- Carries and turns one overhung wheel of a small robot.
- Datum: the gearbox's mounting face; z outward along the axis.
- Bearings, plain nylon bores: 6 diameter from z -2 to 3; 3.5 diameter from z -17.5 to -14, closed at its inner end.
- The wheel must not pull the shaft out past z -2.
- Fixed gear: z -7.8 to -3.2, bore 5.80 with flats 4.8 apart, pushed on from the inner end.
- Free gear: bore 3.5, z -13.8 to -7.9; its teeth have a root circle of 5.5.
- Wheel hub: socket 5.9 with flats 4.85 apart, z 6 to 14.5, clamped against the shaft's end by an M3 screw that enters 9.
- Load: 22 N at z 14.5, 0.29 N m at stall, 320 rpm.
- Greased; 12,000 a year.

Everything here is round apart from two pairs of flats, so the shaft is turned from bar, milled and tapped. Brass C360 cuts cleanly, takes a good M3 thread and runs well in greased nylon.

The main diameter is 5.85 mm, for 0.15 mm of play. The tail drops to 3.35 mm because the free gear's root circle is only 5.5 mm and leaves no room for the full size. A collar of 7.6 × 1 mm locates the fixed gear on one side and stops against the outer bearing on the other.

The bending moment is greatest in the outer bearing: 22 × 14 = 308 N mm, or about 16 MPa. The stress is greatest where the tail begins, 7.95 mm from the middle of the inner bearing: 308 × 7.95/16.25 = 151 N mm on 3.35 mm, or about 41 MPa from the wheel's load alone. Even soft C360 yields only at about 125 MPa, which leaves room for the gears' push as well. The flats at the wheel end are 4.8 mm apart and leave 0.9 mm beside the thread. Taken as a tube of 4.8 mm, that section sees about 16 MPa of shear at stall and 22 × 9.5/9.2 = 23 MPa in bending. These flats are 9.5 mm long, 1 mm more than the socket. The thread runs 10.5 mm deep, so the screw never bottoms.

The part in FreeCAD (millimetres):

```python
"""Output shaft. z = 0 lies in the gearbox's mounting face."""

import FreeCAD as App
import Part
from FreeCAD import Vector

TRACK = 127  # between the wheels' middle planes; the tyres pass the heads of the gearbox's bolts at 1.6, of which the shaft's tilt and end play take 0.5
EDGE = 0.3  # lead-in of bores, pins and shaft ends
FRAME_W = 102
SHEET = 2
BOSS_END = 13
WHEEL_SCREW_L = 22
WHEEL_SCREW_GRIP = 9  # thread in the shaft, which stands 8.5 deep in the hub's parallel socket
WHEEL_Z = TRACK / 2 - (FRAME_W / 2 - SHEET)  # middle plane, from the gearbox's mounting face
OUTPUT_GEAR_Z, OUTPUT_GEAR_W = -7.8, 4.6
PIN_Z = -17.3
RUNNING_PLAY = 0.15
OUTER_BEARING = 6  # plain greased bore
INNER_BEARING = 3.5  # plain greased bore
SHAFT_D = OUTER_BEARING - RUNNING_PLAY
SHAFT_TAIL_D = INNER_BEARING - RUNNING_PLAY
SHAFT_AF = 4.8  # across the flats
SHAFT_START = PIN_Z
SHAFT_END = WHEEL_Z + BOSS_END - WHEEL_SCREW_L + WHEEL_SCREW_GRIP
SHAFT_FLAT_L = 9.5
COLLAR_D, COLLAR_T = 7.6, 1
COLLAR_Z = OUTPUT_GEAR_Z + OUTPUT_GEAR_W
M3_TAP_DRILL = 2.5
SHAFT_THREAD = WHEEL_SCREW_GRIP + 1.5
SHAFT_DRILLED = SHAFT_THREAD + 1.5
PAN_M3 = (3, 5.6, 2.4)

profile = [
    (0, SHAFT_START),
    (SHAFT_TAIL_D / 2 - EDGE, SHAFT_START),
    (SHAFT_TAIL_D / 2, SHAFT_START + EDGE),
    (SHAFT_TAIL_D / 2, OUTPUT_GEAR_Z),
    (SHAFT_D / 2 - EDGE, OUTPUT_GEAR_Z),
    (SHAFT_D / 2, OUTPUT_GEAR_Z + EDGE),
    (SHAFT_D / 2, COLLAR_Z),
    (COLLAR_D / 2, COLLAR_Z),
    (COLLAR_D / 2, COLLAR_Z + COLLAR_T),
    (SHAFT_D / 2, COLLAR_Z + COLLAR_T),
    (SHAFT_D / 2, SHAFT_END - EDGE),
    (SHAFT_D / 2 - EDGE, SHAFT_END),
    (0, SHAFT_END),
    (0, SHAFT_START),
]
face = Part.Face(Part.makePolygon([Vector(x, 0, z) for x, z in profile]))
shaft = face.revolve(Vector(0, 0, 0), Vector(0, 0, 1), 360)

for z, length in ((OUTPUT_GEAR_Z, OUTPUT_GEAR_W), (SHAFT_END - SHAFT_FLAT_L, SHAFT_FLAT_L)):  # flats for the gear and for the hub
    for x in (-SHAFT_AF / 2 - SHAFT_D, SHAFT_AF / 2):
        shaft = shaft.cut(Part.makeBox(SHAFT_D, SHAFT_D, length, Vector(x, -SHAFT_D / 2, z)))

shaft = shaft.cut(Part.makeCylinder(PAN_M3[0] / 2, SHAFT_THREAD, Vector(0, 0, SHAFT_END - SHAFT_THREAD)))  # M3
shaft = shaft.cut(Part.makeCylinder(M3_TAP_DRILL / 2, SHAFT_DRILLED, Vector(0, 0, SHAFT_END - SHAFT_DRILLED)))

result = shaft.removeSplitter()
Part.show(result)
```
